Two loose side plates of a toy robot need tying together at the back, and the battery holder needs something to hang on. One part should do both.

From the part's centre: the side plates are 3 mm thick, centred 12.5 mm left and right. Each has a tab 11 mm high and 2.5 mm long at mid-height, slit for a 2.3 mm screw from behind, with a 5.4 mm head. The holder is fixed by two 2.3 x 8 screws on the vertical centreline, 11 mm apart. They pass through 4 mm of holder floor and packing before they reach this part. A gearbox lies 1.75 mm in front of it.

Holder and cells weigh about 54 g. The holder is 34 mm wide; stay within that width so that nothing shows. We build 20,000 robots a year, one of these in each.

I use 3 mm plywood, cut by laser. Its two slots, 3.2 x 11.2 mm at 25 mm centres, set the distance between the side plates and hold them parallel, so this is the piece that squares the frame.

The holder's screws cut their own thread in two 1.6 mm pilot holes. After 4 mm of floor and packing, an 8 mm screw has 4 mm left: it grips the full 3 mm and its point comes out 1 mm, 0.75 mm short of the gearbox. For a load of 0.5 N that grip is ample.

The width is the holder's own 34 mm, which leaves 2.9 mm of wood outside each slot. That strip is the weakest place, but the screw head bridges the slot and presses on it instead of prying it off. The height of 22.5 mm leaves 5.6 mm above and below the slots.

CAD program (CadQuery, mm):

```python
"""Battery plate."""

import cadquery as cq

PLY = 3
TAB_W = 11
PLAY = 0.2
PILOT_D = 1.6
SIDE_X = 12.5
PLATE_W, PLATE_H, PLATE_R = 34, 22.5, 2
HOLDER_SCREW_PITCH = 11  # as the holder's floor holes


def side_slots(plate, y):
    """Cuts from the plate the two slots for one pair of the side plates' tabs."""
    slots = (
        cq.Workplane("XY")
        .pushPoints([(-SIDE_X, y), (SIDE_X, y)])
        .rect(PLY + PLAY, TAB_W + PLAY)
        .extrude(PLY)
    )
    return plate.cut(slots)


plate = (
    cq.Workplane("XY")
    .rect(PLATE_W, PLATE_H)
    .extrude(PLY)
    .edges("|Z")
    .fillet(PLATE_R)
)
plate = side_slots(plate, 0)

pilots = (
    cq.Workplane("XY")
    .pushPoints([(0, -HOLDER_SCREW_PITCH / 2), (0, HOLDER_SCREW_PITCH / 2)])
    .circle(PILOT_D / 2)
    .extrude(PLY)
)

result = plate.cut(pilots)
```
